This is the main arm of a window stay, used outdoors. Measure from its foot pivot and from its underside there.

- Foot: turns on a nylon bush, 6.35 mm outside and 2.4 mm long. The rail's lips lie 1.9 mm below.
- At 253.5 mm a brace lies below. Its bush flange ends at 3.1 mm, and its end sweeps an 8 mm radius.
- At 305.5 mm the sash arm lies above; its bush flange starts at 5.6 mm.
- Both these joints are 4 mm rivet tails set in the strut, the first from below, the second from above. Other arms pass 0.6 mm beyond them.

With the window open, the sash arm pushes 280 N along the strut and 95 N sideways, 6.2 mm above the middle of the foot end. Pulling it shut briefly makes that 500 N and 65 N. Make 200,000 a year.

The two ends lie in different layers, so the strut is one strip with a step of 3.1 mm. It is stainless 304, 15 x 2.5 mm, made in a progressive die. The step starts at 236 mm and is finished before the brace's sweep.

A flat strip would buckle over 253.5 mm at about 580 N, too near 500 N. A groove 190 mm long, 7 mm wide and 1.4 mm deep makes the strip about 1.8 times as stiff there. Its rib still stands 0.5 mm above the rail's lips. The step is the tight spot: 500 x 6.2 / 15.6 gives 199 MPa of bending. Sideways bending and direct push bring it to about 250 MPa, briefly over the 230 MPa yield, so samples must prove it.

The foot has a 6.4 mm hole for its bush. The two rivet holes are 4.1 mm, countersunk to 7.8 mm on opposite faces, so that both tails finish flush.

The model, in CadQuery:

```python
"""Strut. Along x from the foot pivot."""

from math import radians, tan
import cadquery as cq

STRUT_KNEE, STRUT_TOP = 253.5, 52  # foot to brace pivot, and on to the sash arm
STACK, ARM_W, ARM_T, GAP = 17, 15, 2.5, 0.6
EYE, END_R, CORNER_R = 7.5, 8.5, 1.5
LOW = 6.9  # undersides of the strut's two layers, LOW and MID, above the rail's back; the model's z = 0 is at LOW
MID = LOW + ARM_T + GAP
BEND_R = ARM_T
STEP_AT, STEP_ANGLE = 236, 35
GROOVE_FROM, GROOVE_TO, GROOVE_W, GROOVE_DEPTH = 22, 212, 7, 1.4  # flat floor and walls at 45 degrees
TAIL_D = 4
PLAY = 0.1
BUSH_HOLE = 6.4
SINK_D, SINK_ANGLE = 7.8, 120
TAIL_HOLE = TAIL_D + PLAY


def bar(length):
    """Block with the outline of an arm with its end pivots at x = 0 and x = length."""
    return (
        cq.Workplane("XY", origin=(length / 2, 0, 0))
        .slot2D(length + 2 * EYE, 2 * END_R)
        .extrude(STACK, both=True)
        .intersect(cq.Workplane("XY").box(4 * length, ARM_W, 4 * STACK))
        .edges("|Z")
        .fillet(CORNER_R)
    )


def stepped(start, end, step_at, rise):
    """Strip from x = start to x = end that steps up by rise; step_at: x at the middle of the first bend."""
    step_end = step_at + rise / tan(radians(STEP_ANGLE))
    miter = ARM_T / 2 * tan(radians(STEP_ANGLE / 2))
    low_under, low_top = (step_at + miter, 0), (step_at - miter, ARM_T)
    high_under, high_top = (step_end + miter, rise), (step_end - miter, rise + ARM_T)
    strip = (
        cq.Workplane("XZ")
        .polyline([
            (start, 0), low_under, high_under, (end, rise),
            (end, rise + ARM_T), high_top, low_top, (start, ARM_T),
        ])
        .close()
        .extrude(ARM_W, both=True)
    )
    for (x, z), radius in (
        (low_under, BEND_R + ARM_T),
        (low_top, BEND_R),
        (high_under, BEND_R),
        (high_top, BEND_R + ARM_T),
    ):
        strip = strip.edges("|Y").edges(cq.selectors.NearestToPointSelector((x, 0, z))).fillet(radius)
    return strip


length, rise = STRUT_KNEE + STRUT_TOP, MID - LOW
groove = (
    cq.Workplane("XY")
    .slot2D(GROOVE_TO - GROOVE_FROM, GROOVE_W)
    .extrude(GROOVE_DEPTH, taper=45)
    .rotate((0, 0, 0), (1, 0, 0), 180)
    .translate(((GROOVE_FROM + GROOVE_TO) / 2, 0, 0))
)

strut = (
    stepped(-ARM_W, length + ARM_W, STEP_AT, rise)
    .intersect(bar(length))
    .union(groove)
    .cut(groove.translate((0, 0, ARM_T)))
)
strut = strut.copyWorkplane(cq.Workplane("XY", origin=(0, 0, ARM_T))).hole(BUSH_HOLE)
for origin, normal in (
    ((STRUT_KNEE, 0, rise + ARM_T), (0, 0, 1)),
    ((length, 0, rise), (0, 0, -1)),
):
    strut = strut.copyWorkplane(cq.Workplane(cq.Plane(origin, (1, 0, 0), normal))).cskHole(
        TAIL_HOLE, SINK_D, SINK_ANGLE
    )

result = strut
```
